- Foot of a camera mast on a tracked robot; it sits on a horizontal bar and keeps the mast upright.
- Datum: the bar's axis, with z up and x to the rear.
- Bar: 30 mm. Along it the foot fills the 44 mm between a fixed collar and an end washer, which squeeze it.
- A hand-turned M8 screw, parallel to the bar and 44 mm below it, goes through the foot into the robot's frame. Its thread there starts 11 mm behind the foot; a boss welded to the frame, with a 9 mm hole, fills the space between.
- On top, at z 26, sits the mast's lower plate, held by M5 screws on a 24 mm square that reach 8 mm down.
- Mast of 6 kg, centre of gravity 300 mm above the bar; shocks of 5 g in any direction.
- Rain, spray and mud. 30 a year.

A shock along the robot turns the mast about the bar with 6 × 9.81 × 5 × 0.3 = 88 N·m. The clamped faces help, but I let the M8 screw take all of it: 88 / 0.044 = 2,000 N, about 60 MPa of shear in its core. But the screw also bends, since the boss's 9 mm hole leaves it free for 11 mm: 2,000 × 11 = 22,000 N·mm on a core of 6.47 mm gives about 830 MPa, and even an 8.8 screw yields at 640. As drawn, it can't take the shock alone. The boss must be tapped M8 right through, in one run with the frame's thread, instead of drilled 9 mm; then the thread starts at the foot's face and the sum for shear holds.

The part is a block milled from 6061 and anodised, 44 mm along the bar. Its 30.2 mm bore slides over the bar by hand. The body is 46 mm wide, which leaves 8 mm of wall each side, and tapers below the bar to a rounded tongue. The tongue has a 9 mm hole for the locking screw with 9.5 mm of metal under it.

Four M5 threads come down from the top, right above the bar's bore. With their core holes they end 11.5 mm deep, and about 2.5 mm of metal stays between them and the bore.

The part in CadQuery (millimetres):

```python
"""Mast base."""

import math
import cadquery as cq

PITCH = {2: 0.4, 3: 0.5, 4: 0.7, 5: 0.8, 6: 1, 8: 1.25, 10: 1.5, 12: 1.75, 14: 2}
CLEARANCE = {2: 2.4, 3: 3.4, 4: 4.5, 5: 5.5, 6: 6.6, 8: 9, 10: 11, 12: 13}
CROSS_BAR_D = 30
LOCK_DROP = 44
BASE_T = 44
BASE_TOP = 26
BASE_OUTLINE = [(-23, BASE_TOP), (-23, -26), (-13, -58), (13, -58), (23, -26), (23, BASE_TOP)]
CLOVER_SCREWS = [(x, y) for x in (-12, 12) for y in (-12, 12)]


def tapped(plane, size, grip):
    """A blind thread for a screw that goes in by grip, with the tap's lead and the core hole under it."""
    pitch = PITCH[size]
    thread = math.ceil(2 * (grip + 1.6 * pitch)) / 2
    return plane.cboreHole(size - pitch, size, thread, thread + math.ceil(4 * pitch) / 2)


def make_mast_base():
    base = (
        cq.Workplane("XZ")  # sketches in x and z, seen from the left
        .polyline(BASE_OUTLINE)
        .close()
        .extrude(BASE_T / 2, both=True)
    )
    base = base.edges(cq.selectors.BoxSelector((-24, -1, -27), (24, 1, -25))).fillet(20)
    base = base.edges("|Y and <Z").fillet(10)
    base = base.faces("<Y").workplane(origin=(0, 0, 0)).hole(CROSS_BAR_D + 0.2)
    base = base.faces("<Y").workplane(origin=(0, 0, -LOCK_DROP)).hole(CLEARANCE[8])
    return tapped(base.faces(">Z").workplane(origin=(0, 0, 0)).pushPoints(CLOVER_SCREWS), 5, 8)


result = make_mast_base()
```
